Along each upper edge of a show rover runs a white rail, a broad band that overhangs the chassis side and seems to float above the deck.

- Fixings: three M4 threads in the frame under the deck, 450 mm apart in a line. They lie 20 mm inboard of the chassis side.
- The rail stands on bought spacers, 8 mm across and 20 mm high, one at each thread.
- Room, from the middle thread: 504 mm forward to an armour cover, 503 mm back to the chassis end.
- Ends closed, with no sharp edge within reach of visitors.
- Load: a hand leaning with 50 N anywhere on it. It is no lifting point.
- Indoors. 4 a year, the same piece for both sides.

A stock box section gives the broad band with little weight. I take 60 × 20 × 2 mm in 6063-T6, sawn to 998 mm. A bought plug with a 3 mm head closes each end, and the 1,004 mm total fits the room.

The screws sit 20 mm off the rail's middle line, so the outer edge stands 30 mm beyond the chassis side. A hand there pushes 50 mm from the screws: 50 × 50 = 2.5 N m. One M4 screw tightened to about 3 kN on an 8 mm spacer resists 3,000 × 4 = 12 N m.

A screw through both walls would squeeze the box. Each upper hole is therefore 8 mm, wide enough for the screw's head, and only the lower wall, with a 4.5 mm hole, is clamped. Drilling in a jig keeps the pairs in line. Turned end for end, the rail serves the other side.

The part in build123d (millimetres):

```python
"""Deck rail."""

from types import SimpleNamespace
from build123d import *

CLEAR = {3: 3.4, 4: 4.5, 5: 5.5, 6: 6.6, 8: 9}
TUBE = 40
FRAME_X = 450
FRAME_REAR = 720
RAIL_X = FRAME_X - TUBE / 2
DECK_RAIL = SimpleNamespace(wide=60, high=20, wall=2, x=450, front=-281, screw=450)
PLUG_HEAD = 3
KEY_HOLE = 8
RAIL_END = FRAME_REAR - PLUG_HEAD
DECK_RAIL_Y = (DECK_RAIL.front + RAIL_END) / 2
UP = (Align.CENTER, Align.CENTER, Align.MIN)


def rounds(points, d, low, high, mode=Mode.ADD, on=Plane.XY):
    """Cylinders from low to high over a plane."""
    with Locations(*[on.location * Pos(x, y, min(low, high)) for x, y in points]):
        Cylinder(d / 2, abs(high - low), align=UP, mode=mode)


def holes(points, d, low, high, on=Plane.XY):
    rounds(points, d, low, high, Mode.SUBTRACT, on)


def box_tube(wide, high, wall, start, end, corner=0):
    """A length of box section along x."""
    with BuildPart() as tube:
        with BuildSketch(Plane.YZ.offset(start)):
            if corner:
                RectangleRounded(wide, high, corner)
                RectangleRounded(wide - 2 * wall, high - 2 * wall, corner - wall, mode=Mode.SUBTRACT)
            else:
                Rectangle(wide, high)
                Rectangle(wide - 2 * wall, high - 2 * wall, mode=Mode.SUBTRACT)
        extrude(amount=end - start)
    return tube.part


def bar_with_holes(wide, high, wall, start, end, screws, y=0):
    """Each screw goes in through the upper wall, and clamps only the lower one."""
    with BuildPart() as bar:
        add(box_tube(wide, high, wall, start, end))
        holes([(x, y) for x in screws], CLEAR[4], -high, 0)
        holes([(x, y) for x in screws], KEY_HOLE, 0, high)
    return bar.part


r, end = DECK_RAIL, RAIL_END - DECK_RAIL_Y

result = bar_with_holes(r.wide, r.high, r.wall, -end, end, (-r.screw, 0, r.screw), r.x - RAIL_X)
```
